Closing the underside of a small peristaltic pump, this part also steadies the free end of its rotor. Origin: the rotor's axis at the housing's rim; x across, y toward the round end.

- Housing rim: a half circle of 40.7 mm radius, with straight sides back to y = -46.2.
- Screw bosses for 3.5 mm tapping screws at (0, 43.5) and (±43.5, -32).
- The rotor carries a 688 ball bearing (8 x 16 x 5 mm), which stands out 5 mm beyond the rim. Its outer ring must slide in as the part goes on.
- Hose connectors with 14 mm necks sit in open slots in the straight wall, between y = -43.2 and -46.2, at x = ±30. Their centres are 19 mm inside the rim; they must not lift out.
- Side load at the bearing: up to 130 N, 480 rpm.
- Chemical drips and washing.
- 8,000 a year.

One moulding in PA6-GF30 can be lid, bearing seat and connector lock. The plate is 3 mm thick and follows the rim, with three round ears for the screws.

In the middle a closed boss, 8 mm deep, holds the bearing. Its seat is 16.01 mm across and 5 mm deep, and is milled after moulding, since shrinkage would spoil a sliding fit. A 45° lead-in of 0.6 mm guides the ring while the cover goes on blind. Behind the seat a 13 mm recess, 1 mm deep, keeps the turning inner ring and stub off the plastic. The lead-in leaves 4.4 mm of the seat's depth to bear, so at 130 N it sees 130 / (16 x 4.4) = 1.85 MPa.

Two tongues, 13.6 mm wide, reach 12 mm into the slots. That is 19 mm less the neck's 7 mm radius, so they end on the connectors and hold them down without extra clips.

The part in build123d (millimetres):

```python
"""Pump cover. z = 0 on the housing's rim. Two tongues hold the connectors in their slots."""

import math
from build123d import *

DRAFT = 1.5
RACE_R = 37.5
PUMP_DEPTH = 42
PUMP_REAR = -46
PUMP_TUBE = 15
PUMP_TUBE_Z = -23
PUMP_SCREWS = [(0, 43.5), (-43.5, -32), (43.5, -32)]
LOOP_R = RACE_R - PUMP_TUBE / 2
BEARING_688 = (8, 10.6, 16, 5)
COVER_SEAT_D = 16.01
SEAT_LEAD = 0.6
UP, DOWN = Vector(0, 0, 1), Vector(0, 0, -1)


def lean(height, angle=DRAFT):
    return abs(height) * math.tan(math.radians(angle))


def rect(x0, x1, y0, y1):
    return [(x0, y0), (x1, y0), (x1, y1), (x0, y1)]


def centred(width, height, x=0, y=0):
    return rect(x - width / 2, x + width / 2, y - height / 2, y + height / 2)


def symmetric(half):
    """A whole outline from its right half, which is listed upward."""
    return [*half, *((-p[0], *p[1:]) for p in reversed(half))]


def inset(points, by):
    """An anticlockwise outline with every side moved inward."""
    corners, moved = [Vector(*p[:2]) for p in points], []
    for a, b, c in zip(corners[-1:] + corners, corners, corners[1:] + corners[:1]):
        n, m = UP.cross(b - a).normalized(), UP.cross(c - b).normalized()
        moved.append(tuple(b + (n + m) * (by / (1 + n.dot(m))))[:2])
    return moved


def rounded(points, radii, closed=True):
    """Lines through the points, with an arc of its radius at each corner."""
    points, corners = [Vector(p) for p in points], []
    for a, b, c, r in zip(points[-1:] + points, points, points[1:] + points[:1], radii):
        u, v = (a - b).normalized(), (c - b).normalized()
        half = math.radians(u.get_angle(v)) / 2
        corners.append((b + u * (r / math.tan(half)), b + (u + v).normalized() * (r / math.sin(half) - r), b + v * (r / math.tan(half))) if r else (b,))
    edges = []
    for k, corner in enumerate(corners if closed else corners[:-1]):
        if len(corner) > 1:
            edges.append(Edge.make_three_point_arc(*corner))
        onward = corners[(k + 1) % len(corners)][0]
        if (onward - corner[-1]).length > 1e-6:
            edges.append(Edge.make_line(corner[-1], onward))
    return Wire(edges)


def outline(points, r=0, holes=()):
    """A flat face; a third number in a point is that corner's own radius."""
    wire = lambda loop: rounded([p[:2] for p in loop], [p[2] if len(p) > 2 else r for p in loop])
    return Face(wire(points), [wire(hole) for hole in holes])


def prism(points, r, *levels):
    """A drafted body through levels of (height, inset)."""
    return Solid.make_loft([Pos(0, 0, z) * outline(inset(points, by), r).outer_wire() for z, by in levels], ruled=True)


def drafted(points, r, z0, z1, angle=DRAFT):
    """A body of that outline at z0, which narrows toward z1."""
    return prism(points, r, (z0, 0), (z1, lean(z1 - z0, angle)))


def peg(at, way, d, length, angle=0):
    """A cylinder, or a cone that narrows by that draft along its way."""
    plane = Plane(origin=at, z_dir=way)
    return Solid.make_cone(d / 2, d / 2 - lean(length, angle), length, plane) if angle else Solid.make_cylinder(d / 2, length, plane)


def pegs(spots, z0, z1, d, angle=0):
    return [peg((x, y, z0), UP if z1 > z0 else DOWN, d, abs(z1 - z0), angle) for x, y in spots]


def cut(*bodies):
    add(list(bodies), mode=Mode.SUBTRACT)


def pump_plan(grow=0, corner=4.2):
    r = RACE_R + grow
    return outline(symmetric([(r, PUMP_REAR + 3 - grow, corner), (r, r, r)]))


stock = 0

tongue = PUMP_DEPTH + PUMP_TUBE_Z - 7
with BuildPart() as cover:
    extrude(pump_plan(3.2), amount=3, dir=DOWN)
    add(pegs(PUMP_SCREWS, 0, -3, 9) + pegs([(0, 0)], -1, -8, 21, 2))
    add([drafted(centred(13.6, 2.6, x, PUMP_REAR + 1.4), 0, 0, tongue, 1) for x in (-LOOP_R, LOOP_R)])
    cut(*pegs([(0, 0)], 0, stock - BEARING_688[3], COVER_SEAT_D - 2 * stock), *pegs([(0, 0)], 0, -6, 13), *pegs(PUMP_SCREWS, 1, -4, 3.8))
    if not stock:
        cut(*pegs([(0, 0)], 0, -2 * SEAT_LEAD, COVER_SEAT_D + 2 * SEAT_LEAD, 45))

result = cover.part
```
